A rotor on an indoor toy quadcopter already has an arch across it, but its outer side is open. This piece closes that side, from the arch's crown down to the cage's base.

- Make 400,000 a year, fitted and removed by hand.
- Datum: rotor axis, z 0 at the base pin, x outward, in mm.
- Base pin at x 23.3, z 0; crown pin at x 0, z 25.8. Both run along y, 2.0 across and 4.7 long between 3.0 collars, with a key 1.64 wide reaching 1.2 below centre.
- Blades sweep to radius 27.5, where their top is at z 15.1; the hub's top is at z 16.6.
- Keep below z 31.
- A 1 N finger touch at blade height should not reach a blade.
- Mass counts against flight time.

Both pins run the same way, so I give the piece two parallel clips with their mouths down. One downward movement seats both, and the whole part moulds flat in PA6 with the bores along the pull.

Each clip is 3.2 mm outside and 4.5 mm long, 0.2 mm shorter than its pin. The 1.6 mm mouth snaps over the 2.0 mm pin and then closes on the key, so the hoop cannot swing into the rotor.

From the base clip, a block carries the 1 mm rod out past the blade tips, which it clears by about 1.2 mm at the closest point. At the top, a tapered neck blends the rod into the crown clip, whose top is at z 27.4.

The touch target is missed. Taken as a 12.8 mm cantilever, the upright needs a rod about 1.7 mm thick to hold 1 N within that gap, or nearly three times the rod's mass. As drawn, the rod's own bend closes the gap at about 0.12 N, and the give of the ring under it lowers that further. A thicker rod alone won't cure it. 1 N at blade height puts 14 N mm on the base pin, whose 1.2 mm ring runs about 11 mm to a spoke on each side. By itself that ring would twist some 40°, where 5° closes the gap, and the 1 mm arch at the crown is too slender to make up for it. A finger can also pass beside the upright, as the arch's legs stand about 40 mm away. A grille round the outer side at blade height, with openings under 5 mm and feet spread along the ring, would keep fingers out and take the push off the one pin, but not off the ring. The arch stands on that ring too, so the whole cage tilts with it. Even under a rigid grille, the 1.2 mm ring, its links to the next rings and its 1.1 mm spokes would tilt 5° at about 0.2 N at most. For 1 N they must be at least five times as stiff, so about 1.5 times as thick (1.5⁴ is 5). That adds about 1.4 g to the craft, before the grille's own mass.

No shape of this piece alone meets the touch target, so the model keeps the single upright and the choice goes to the lead engineer: a thicker base cage with a grille, which costs flight time, or the light cage, through which a finger can reach the blades. I advise the first, as this is a toy. The mould must not be cut before that is settled. The grille's bars must stay clear of the blades under 1 N, which is to be tried on a built cage.

CAD program (FreeCAD, mm):

```python
"""Half hoop."""

import math
import FreeCAD as App
import Part
from FreeCAD import Vector

LEAD_IN = 0.3
RING_R = 23.3
JOURNAL_D = 2
HOOP_D, HOOP_R, HOOP_BOW_R, HOOP_H, HOOP_CORNER_R, HOOP_CROWN_R = 1, 29.2, 29.6, 25.8, 10.5, 80
CLIP_D, CLIP_L = 3.2, 4.5
CLIP_MOUTH = 1.6
CLIP_FLARE = 2.2
NECK_W, NECK_H, NECK_R, NECK_LIFT, NECK_EDGE = 3.8, 2.2, HOOP_BOW_R + HOOP_D / 2, 0.3, 0.3
CROWN_NECK_D, CROWN_NECK_L = 2.2, 3.2
HOOP_FOOT_D, HOOP_FOOT_H = 1.6, 1


def both_sides(half):
    """A closed outline from its right half."""
    points = [*(p for p in half if p[0]), *((-x, z) for x, z in reversed(half) if x)]
    return points + points[:1]


def rod(path, d):
    start = path.Edges[0]
    at = start.FirstParameter
    profile = Part.Wire(Part.makeCircle(d / 2, start.valueAt(at), start.tangentAt(at)))
    return path.makePipeShell([profile], True, False)


def hoop_path():
    """Up from the clip in a bow that clears the blades, round a corner and over the rotor in a flat arch."""
    lean = math.degrees(math.asin((HOOP_BOW_R - HOOP_CORNER_R) / (HOOP_CROWN_R - HOOP_CORNER_R)))

    def polar(centre, radius, angle):
        a = math.radians(angle)
        return centre + Vector(radius * math.sin(a), 0, radius * math.cos(a))

    centre = Vector(0, 0, HOOP_H - HOOP_CROWN_R)
    corner = polar(centre, HOOP_CROWN_R - HOOP_CORNER_R, lean)
    foot = Vector(HOOP_R, 0, 0)
    knee = Vector(HOOP_BOW_R, 0, corner.z)
    shoulder = polar(centre, HOOP_CROWN_R, lean)

    # the bow stands upright at the knee, so its centre is level with it
    step = HOOP_BOW_R - HOOP_R
    bow_r = (knee.z ** 2 + step ** 2) / (2 * step)
    bow_angle = math.degrees(math.asin(knee.z / bow_r))
    bow_middle = polar(knee - Vector(bow_r, 0, 0), bow_r, 90 + bow_angle / 2)

    return Part.Wire([
        Part.Arc(foot, bow_middle, knee).toShape(),
        Part.Arc(knee, polar(corner, HOOP_CORNER_R, (90 + lean) / 2), shoulder).toShape(),
        Part.Arc(shoulder, polar(centre, HOOP_CROWN_R, lean / 2), polar(centre, HOOP_CROWN_R, 1)).toShape(),
    ])


def clip_opening():
    """Bore and flared mouth of a clip, open downward."""
    bore = Part.makeCylinder(JOURNAL_D / 2, 2 * CLIP_L, Vector(0, -CLIP_L, 0), Vector(0, 1, 0))
    outline = both_sides([(CLIP_FLARE / 2, -CLIP_D / 2), (CLIP_MOUTH / 2, -JOURNAL_D / 2), (CLIP_MOUTH / 2, 0)])
    mouth = Part.Face(Part.makePolygon([Vector(x, -CLIP_L, z) for x, z in outline]))
    return bore.fuse(mouth.extrude(Vector(0, 2 * CLIP_L, 0))).removeSplitter()


def ring_clip():
    """The sleeve that snaps on the ring, and the block that carries the hoop outside the blades."""
    block = Part.makeBox(NECK_R - RING_R, NECK_W, NECK_H, Vector(RING_R, -NECK_W / 2, NECK_LIFT - NECK_H / 2))
    corners = [e for e in block.Edges if e.BoundBox.ZLength > NECK_H / 2 and e.CenterOfMass.x > NECK_R - 0.01]
    block = block.makeFillet(NECK_H / 2, corners)
    rims = [e for e in block.Edges if e.BoundBox.ZLength < 0.01 and e.CenterOfMass.x > RING_R + 1]
    block = block.makeFillet(NECK_EDGE, rims)
    foot = Part.makeCone(HOOP_FOOT_D / 2, HOOP_D / 2 - 0.1, HOOP_FOOT_H + NECK_EDGE,
                         Vector(HOOP_R + 0.1, 0, NECK_LIFT + NECK_H / 2 - NECK_EDGE))
    sleeve = Part.makeCylinder(CLIP_D / 2, CLIP_L, Vector(RING_R, -CLIP_L / 2, 0), Vector(0, 1, 0))
    clip = block.fuse(foot).removeSplitter().fuse(sleeve).removeSplitter()
    return clip.cut(clip_opening().translated(Vector(RING_R, 0, 0))).removeSplitter()


def make_half_hoop():
    hoop = rod(hoop_path(), HOOP_D).fuse(ring_clip()).removeSplitter()
    neck = Part.makeCone(CROWN_NECK_D / 2 + LEAD_IN, HOOP_D / 2 + 0.15, CROWN_NECK_L,
                         Vector(0, 0, HOOP_H), Vector(1, 0, 0))
    sleeve = Part.makeCylinder(CLIP_D / 2, CLIP_L, Vector(0, -CLIP_L / 2, HOOP_H), Vector(0, 1, 0))
    hoop = hoop.fuse(neck).removeSplitter().fuse(sleeve).removeSplitter()
    return hoop.cut(clip_opening().translated(Vector(0, 0, HOOP_H))).removeSplitter()


result = make_half_hoop()
Part.show(result)
```
